- Fixed roof part of a hand-wound vent hatch. It carries the lid, its seal and the gear unit.
- Datum: middle of the opening, x away from the hinge, roof surface at z 40.
- Roof: cut-out 390–400 mm square; sealant and 4.2 mm screws.
- Lid: 4 mm pins at x -203, z 51, y ±152, in notches 4.3 mm wide. Shut, its feet stand at z 87. Its inner skirt is 375 mm square inside at z 69.
- Seal: foot 8 mm wide, 167 mm from the middle, on z 87, with a groove 1.4 × 3.5 mm.
- Gear unit: two 3.5 mm screws at x -142.25 and -47.75, y 0, up from z 75, each pulled with 100 N. It reaches 12.1 mm sideways at x -80. A 3 mm arm rises in plane y 0; upright, its studded tip is at x -123.
- Ceiling trim: sockets for 9.5 mm posts at (±180, ±180), down to z 6.5, M4 screws. Its square sleeve stands 170 mm from the middle and reaches up to z 60.
- Sun, rain, -20 to 70 °C; 40,000 a year.

One ASA moulding stands up to the weather and joins roof, hinge and gear unit without a seam. Walls are 3 mm, and only the hinge holes need side pins.

The collar is 388 mm square, so it enters the smallest cut-out. The 455 mm flange covers the largest, even off centre. Two ribs under it hold the sealant in, and 20 screw holes stand on 2 mm pads above running water.

The upstand lifts the seal 47 mm above the roof. A rib on its deck locates the seal's groove.

The crossbar takes the arm's force. Its walls are 3.6 mm thick and the far one is 32 mm deep. Beside the 20 mm near wall it is about (32/20)³ = 4 times as stiff for the same thickness. It widens round the gear unit, and a slot and window let arm and stud through.

The four posts take 8 mm brass inserts. Their holes end below the weather skin.

The model, in FreeCAD:

```python
"""Outer frame."""

from math import degrees, radians, sin, tan
import FreeCAD as App
import Part
from FreeCAD import Vector

DRAFT = 1
PILOT = {2.9: 2.3, 3.5: 2.7}  # cored holes for thread-forming screws
FRAME_WALL = 3
ROOF_Z, FLANGE_Z, DECK_Z = 40, 45, 87
FLANGE_HALF, FLANGE_R = 227.5, 30
DECK_HALF, CURB_RUN, CURB_LEAN, COVE_R = 175, 155, 13, 26
OPENING_HALF, OPENING_R = 154, 20
ROOF_HOLES, ROOF_HOLE_HALF, ROOF_CORNER = (-126, -42, 42, 126), 216, 210
ROOF_HOLE_D, ROOF_PAD_D, ROOF_PAD_H = 5, 12, 2  # for ST4.2 roof screws
BEDDING_RIBS = ((207, 2.5), (225, 27.5))  # half and corner radius: sealant lies between them, wherever the collar sits in the cut-out
COLLAR_HALF, COLLAR_RUN, COLLAR_Z = 194, 182, 30  # enters a 390 to 400 roof cut-out
BAR_HALF, BAR_Z, BAR_STEP_Z, BAR_SLOT_X = 10, 67, 77, -53
BAR_WALL, GIRDER_Z, BAR_RIBS = 3.6, 55, (-152, *range(-32, 150, 45))  # the far wall is a deep girder
BAR_WIDE, BAR_FLARE = 16.5, (-40, -72)  # far side, round the worm
GUSSET_X, GUSSET_Y = -60, -53
BAR_POCKET_X, BAR_POCKET_PITCH, BAR_HOLE_X = 38, 48, 108
PEGS, PEG_HALF, PEG_Z = (-126, -93, -60, 60, 93, 126), 162, 73
SEAL_HALF = 167
SEAL_RUN = 136
SEAL_RIB_W = 1.4
SEAL_RIB_H = 3.5
HINGE_X, HINGE_Y, HINGE_Z = -203, 152, 51
KNUCKLE_R = 4.5
LUG_T = 4
PIN_HOLE_D = 4.2
PIN_SPAN = 12
MODULE = 1.5
TEETH = 20
WORM_PITCH_D = 17.5
PITCH_R = MODULE * TEETH / 2
CENTRES = PITCH_R + WORM_PITCH_D / 2
WORM_X = -80
PIVOT_X = WORM_X - CENTRES
EAR_Z = 71
EAR_T = 4
EARS = (-38.5, 56)
ARM_T = 3
ARM_CRANK = 19
SLEEVE_RUN = 158
SLEEVE_Z = 60
POST_HALF = 180
POST_D = 9.5
POST_Z = 6.5
INSERT_D = 5
INSERT_L = 8


def corners(half):
    return [(x, y) for x in (-half, half) for y in (-half, half)]


def on_sides(half, along):
    return [p for a in along for p in ((a, -half), (a, half), (-half, a), (half, a))]


STUD_X = PIVOT_X - ARM_CRANK


def upright_edges(shape):
    return [e for e in shape.Edges if abs(e.tangentAt(e.FirstParameter).z) > 0.99]


def slab(x, y, length, width, z, height):
    """A box centred on (x, y) that stands on the height z."""
    return Part.makeBox(length, width, height, Vector(x - length / 2, y - width / 2, z))


def rounded_face(ends):
    """A face whose corners are (start, stop, arc between them or None), in order."""
    edges = []
    for i, (start, stop, arc) in enumerate(ends):
        edges.append(Part.LineSegment(ends[i - 1][1], start).toShape())
        if arc:
            edges.append(arc.toShape())
    return Part.Face(Part.Wire(edges))


def outline(*points):
    """A face in the XZ plane through points (x, z), or (x, z, corner radius)."""
    spots = [Vector(p[0], 0, p[1]) for p in points]
    ends = []
    for i, p in enumerate(points):
        spot = spots[i]
        if len(p) == 2:
            ends.append((spot, spot, None))
            continue
        back = (spots[i - 1] - spot).normalize()
        ahead = (spots[(i + 1) % len(spots)] - spot).normalize()
        middle = (back + ahead).normalize()
        half_angle = back.getAngle(ahead) / 2
        reach = p[2] / tan(half_angle)
        start, stop = spot + back * reach, spot + ahead * reach
        ends.append((start, stop, Part.Arc(start, spot + middle * (p[2] / sin(half_angle) - p[2]), stop)))
    return rounded_face(ends)


def square_ring(section, run):
    """A section (distance from the middle, height) led round a square with round corners."""
    upright = section.translated(Vector(0, run, 0))
    side = upright.extrude(Vector(0, -2 * run, 0))
    bend = upright.revolve(Vector(run, run, 0), Vector(0, 0, 1), 90)
    parts = [
        part.rotated(Vector(0, 0, 0), Vector(0, 0, 1), angle)
        for angle in (0, 90, 180, 270)
        for part in (side, bend)
    ]
    return parts[0].multiFuse(parts[1:]).removeSplitter()


def rib_section(middle, w, tip, root, draft=0.6):
    """A rib that is w thick at the height tip and thickens toward root."""
    half = w / 2 + abs(root - tip) * tan(radians(draft))
    return outline((middle - w / 2, tip), (middle + w / 2, tip), (middle + half, root), (middle - half, root))


def inset_polygon(points, d):
    """A counterclockwise polygon with its sides moved inward by d."""
    moved = []
    for i, (x, y) in enumerate(points):
        before, after = points[i - 1], points[(i + 1) % len(points)]
        a = Vector(x - before[0], y - before[1], 0).normalize()
        b = Vector(after[0] - x, after[1] - y, 0).normalize()
        m = d / (1 + a.dot(b))
        moved.append((x - m * (a.y + b.y), y + m * (a.x + b.x)))
    return moved


def drafted(points, root, tip, draft=0.6):
    """A counterclockwise polygon at the height root that narrows toward tip, with cones at its inner corners."""
    d = abs(tip - root) * tan(radians(draft))
    narrow = inset_polygon(points, d)
    spots = [Vector(x, y, root) for x, y in points]
    faces, ends = [Part.Face(Part.makePolygon(spots + spots[:1]))], []
    for i, spot in enumerate(spots):
        a = (spot - spots[i - 1]).normalize()
        b = (spots[(i + 1) % len(spots)] - spot).normalize()
        if a.cross(b).z > 0:
            inner = Vector(narrow[i][0], narrow[i][1], tip)
            ends.append((inner, inner, None))
            continue
        centre = Vector(spot.x, spot.y, tip)
        start = centre + Vector(-a.y, a.x, 0) * d
        stop = centre + Vector(-b.y, b.x, 0) * d
        middle = centre + Vector(-a.y - b.y, a.x + b.x, 0).normalize() * d
        ends.append((start, stop, Part.Arc(start, middle, stop)))
        slope = Part.LineSegment(spot, start).toShape()
        faces.append(slope.revolve(spot, Vector(0, 0, -1), degrees(a.getAngle(b))))
    faces.append(rounded_face(ends))
    for i, spot in enumerate(spots):
        side = [spots[i - 1], spot, ends[i][0], ends[i - 1][1]]
        faces.append(Part.Face(Part.makePolygon(side + side[:1])))
    return Part.Solid(Part.Shell(faces))


def block(xs, ys, tip, root, draft=0.6):
    """A drafted block that spans xs and ys at the height tip and grows toward root."""
    grow = abs(root - tip) * tan(radians(draft))
    x0, x1, y0, y1 = xs[0] - grow, xs[1] + grow, ys[0] - grow, ys[1] + grow
    return drafted([(x0, y0), (x1, y0), (x1, y1), (x0, y1)], root, tip, draft)


def posts(places, d, tip, root, draft=0.6):
    """Drafted bosses or cored holes, d across at the height tip."""
    h = abs(root - tip)
    return Part.makeCompound([
        Part.makeCone(d / 2, d / 2 + h * tan(radians(draft)), h, Vector(x, y, tip), Vector(0, 0, root - tip))
        for x, y in places
    ])


def knuckle(y, t, root, draft=0.6):
    """A hinge leaf, round about the pin, that reaches to the height root."""
    top = HINGE_Z + KNUCKLE_R
    half = KNUCKLE_R + (top - root) * tan(radians(draft))
    profile = outline((HINGE_X - KNUCKLE_R, top, KNUCKLE_R - 0.2), (HINGE_X + KNUCKLE_R, top, KNUCKLE_R - 0.2),
                      (HINGE_X + half, root), (HINGE_X - half, root))
    leaf = profile.translated(Vector(0, y + t, 0)).extrude(Vector(0, -2 * t, 0))
    return leaf.common(
        block((HINGE_X - 2 * KNUCKLE_R, HINGE_X + 2 * KNUCKLE_R), (y - t / 2, y + t / 2), top, root, draft)
    )


def curb(inset):
    """The curb with its cove as a solid, inset from the weather face."""
    lean, top, foot = tan(radians(CURB_LEAN)), DECK_Z - inset, FLANGE_Z - inset
    edge, toe = DECK_HALF - inset * (1 - lean), ROOF_CORNER - 2
    section = outline((CURB_RUN, top), (edge, top, 3.5 - inset), (edge + lean * (top - foot), foot, COVE_R + inset),
                      (toe, foot), (toe, COLLAR_Z), (CURB_RUN, COLLAR_Z))
    middle = slab(0, 0, 2 * CURB_RUN, 2 * CURB_RUN, COLLAR_Z, top - COLLAR_Z)
    return square_ring(section, CURB_RUN).fuse(middle).removeSplitter()


deck_under, flange_under, end = DECK_Z - FRAME_WALL, FLANGE_Z - FRAME_WALL, DECK_HALF + 6
bar = [(end, -BAR_HALF), (end, BAR_HALF), (BAR_FLARE[0], BAR_HALF), (BAR_FLARE[1], BAR_WIDE),
       (-end, BAR_WIDE), (-end, GUSSET_Y), (GUSSET_X, -BAR_HALF)]
ears = [(PIVOT_X + x, 0) for x in EARS]
roof_holes = on_sides(ROOF_HOLE_HALF, ROOF_HOLES) + corners(ROOF_CORNER)

hollow = drafted(inset_polygon(bar, BAR_WALL), GIRDER_Z, DECK_Z)
for x in BAR_RIBS:
    hollow = hollow.cut(block((x - 1, x + 1), (GUSSET_Y, BAR_WIDE), BAR_Z + 1, DECK_Z))

# the crossbar's walls and cross ribs; the girder's ends rise over the trim's sleeve
channel = drafted(bar, deck_under, GIRDER_Z).cut(hollow)
channel = channel.cut(Part.makeBox(3 * end, -2 * GUSSET_Y, BAR_Z, Vector(-1.5 * end, 2 * GUSSET_Y, 0)))
channel = channel.cut(
    block((GUSSET_X + 1, OPENING_HALF), (-2 * BAR_HALF, 0.4 - BAR_HALF), BAR_STEP_Z, GIRDER_Z)  # step along the near wall
)
for s in (-1, 1):
    channel = channel.cut(
        block(sorted((s * SLEEVE_RUN, s * 2 * end)), (0, 2 * BAR_WIDE), SLEEVE_Z + 1, ROOF_Z, 70)
    )

# the hollow underside, less what hangs into it
room = curb(FRAME_WALL).fuse(slab(0, 0, 3 * FLANGE_HALF, 3 * FLANGE_HALF, 0, flange_under)).removeSplitter()
room = room.cut(channel)
room = room.cut(square_ring(rib_section(COLLAR_HALF - 1, 2, COLLAR_Z, SLEEVE_Z), COLLAR_RUN))
for half, r in BEDDING_RIBS:
    room = room.cut(square_ring(rib_section(half, 2, ROOF_Z, FLANGE_Z, 10), half - r))
room = room.cut(posts(roof_holes, 2 * ROOF_HOLE_D, ROOF_Z, FLANGE_Z, 10))
room = room.cut(posts(on_sides(PEG_HALF, PEGS), 3.5, PEG_Z, DECK_Z, DRAFT))
room = room.cut(posts(ears, 7.5, EAR_Z + EAR_T, DECK_Z))
room = room.cut(posts(corners(POST_HALF), POST_D, POST_Z, SLEEVE_Z))

frame = slab(0, 0, 2 * FLANGE_HALF, 2 * FLANGE_HALF, POST_Z - 1, FLANGE_Z - POST_Z + 1)
frame = frame.makeFillet(FLANGE_R, upright_edges(frame))
frame = frame.makeFillet(1.5, [e for e in frame.Edges if all(v.Z > FLANGE_Z - 0.01 for v in e.Vertexes)])
frame = frame.fuse(curb(0)).removeSplitter()
for y in (-HINGE_Y, HINGE_Y):  # webs tie the hinge lugs to the curb
    frame = frame.fuse(
        block((HINGE_X, -DECK_HALF), (y - FRAME_WALL / 2, y + FRAME_WALL / 2), HINGE_Z + 3, ROOF_Z)
    )
frame = frame.cut(room)

windows = slab(0, 0, 2 * OPENING_HALF, 2 * OPENING_HALF, deck_under, FRAME_WALL)
windows = windows.makeFillet(OPENING_R, upright_edges(windows))
bar_face = Part.Face(Part.makePolygon([Vector(x, y, deck_under) for x, y in bar + bar[:1]]))
windows = windows.cut(bar_face.extrude(Vector(0, 0, FRAME_WALL)))
for x, y, r in ((-1, BAR_WIDE, 24), (-1, GUSSET_Y, 3), (1, BAR_HALF, 2), (1, -BAR_HALF, 2)):
    corner = Vector(x * OPENING_HALF, y, DECK_Z)
    edge = min(upright_edges(windows), key=lambda e: e.CenterOfMass.distanceToPoint(corner))
    windows = windows.makeFillet(r, [edge])

frame = frame.cut(windows)
frame = frame.fuse(square_ring(rib_section(SEAL_HALF, SEAL_RIB_W, DECK_Z + SEAL_RIB_H, DECK_Z), SEAL_RUN))
frame = frame.fuse(posts(roof_holes, ROOF_PAD_D - 1, FLANGE_Z + ROOF_PAD_H, FLANGE_Z, 14))
frame = frame.cut(posts(roof_holes, ROOF_HOLE_D, ROOF_Z, FLANGE_Z + ROOF_PAD_H))
frame = frame.cut(posts(ears, PILOT[3.5], deck_under + 1, EAR_Z + EAR_T))
frame = frame.cut(posts(corners(POST_HALF), 4.3, FLANGE_Z, POST_Z + INSERT_L))
for x, y in corners(POST_HALF):
    frame = frame.cut(Part.makeCylinder(INSERT_D / 2, INSERT_L, Vector(x, y, POST_Z)))

# slot for the arm, window for its stud, spare hole
arm_slot = slab((STUD_X + BAR_SLOT_X) / 2, 0, BAR_SLOT_X - STUD_X, ARM_T + 2, deck_under, FRAME_WALL)
stud_window = slab(STUD_X, 2, 24, 13, deck_under, FRAME_WALL)
stud_window = stud_window.makeFillet(2, upright_edges(stud_window))
spare_hole = Part.makeCylinder(2.5, FRAME_WALL, Vector(BAR_HOLE_X, 0, deck_under))
frame = frame.cut(arm_slot).cut(stud_window).cut(spare_hole)

frame = frame.fuse(block((STUD_X - 6, STUD_X), (-9, -6), DECK_Z + 5, DECK_Z, 3))  # nub beside the arm

# shallow pockets in the crossbar
frame = frame.cut(Part.makeCylinder(5, 0.8, Vector(BAR_POCKET_X, 0, DECK_Z - 0.8)))
for x in (-BAR_POCKET_PITCH / 2, BAR_POCKET_PITCH / 2):
    long_pocket = slab(BAR_POCKET_X + x, 0, 26, 9, DECK_Z - 0.8, 0.8)
    frame = frame.cut(long_pocket.makeFillet(2, upright_edges(long_pocket)))

for y in (-HINGE_Y, HINGE_Y):
    pin_hole = Part.makeCylinder(
        PIN_HOLE_D / 2, PIN_SPAN, Vector(HINGE_X, y - PIN_SPAN / 2, HINGE_Z), Vector(0, 1, 0)
    )
    frame = frame.fuse(knuckle(y, LUG_T, FLANGE_Z - 1)).cut(pin_hole)

result = frame.removeSplitter()
Part.show(result)
```
